Each side body of a tracked planting machine rests on two parallel sills. This part joins them at their front ends.

- The sills are mild steel box tubes, 40 wide, 50 high and 2.5 thick. Their facing sides are 220 mm apart.
- A flat 6 mm floor plate runs under both sills. It reaches 40 mm back from their front ends and must lie flat.
- A support wheel hangs from that floor, midway between the sills and up to 210 mm ahead of their ends. It can push up with 2 kN. Assume the tie takes all of it.
- No bolts pass through here.
- Mud and rain; the frame is painted after assembly.
- 120 a year, for a shop that saws and welds.

The wheel loads this tie in two ways. At midspan it bends it with 2,000 × 220 / 4 = 110 N m, and its lead of 230 mm to the tie's middle twists it with 460 N m. A flat bar would resist the twist poorly, so I want a closed section.

The sills' own tube, 40 × 50 × 2.5 in S235, does it. Stood 50 high, it bends at 110,000 / 5,780 = 19 MPa. Half the twist goes to each sill, which gives 230,000 / (2 × 37.5 × 47.5 × 2.5) = 26 MPa in shear. It needs no second stock size, its underside is flush with the sills, and its 40 mm width covers the floor plate's lap exactly.

The piece is sawn square at 220 mm and welded all round at both ends, and the welds underneath are ground flush for the floor plate. With no bolt crossing it, it needs no holes and no sleeves.

The model, in FreeCAD:

```python
"""Front sill tie."""

import FreeCAD as App
import Part
from FreeCAD import Vector

BODY_IN_Y = 450
BODY_OUT_Y = 750
RAIL = (40, 50, 2.5)
BAY_IN_Y, BAY_OUT_Y = BODY_IN_Y + RAIL[0], BODY_OUT_Y - RAIL[0]


def rounded_bar(w, h, radius, length):
    """A bar along z, centred on the axis, with rounded long edges."""
    bar = Part.makeBox(w, h, length, Vector(-w / 2, -h / 2, 0))
    long_edges = [e for e in bar.Edges if abs(e.CenterOfMass.z - length / 2) < 0.01]
    return bar.makeFillet(radius, long_edges)


section = RAIL
length = BAY_OUT_Y - BAY_IN_Y

w, h, wall = section
outer = rounded_bar(w, h, 1.5 * wall, length)
inner = rounded_bar(w - 2 * wall, h - 2 * wall, 0.5 * wall, length)

result = outer.cut(inner)
Part.show(result)
```
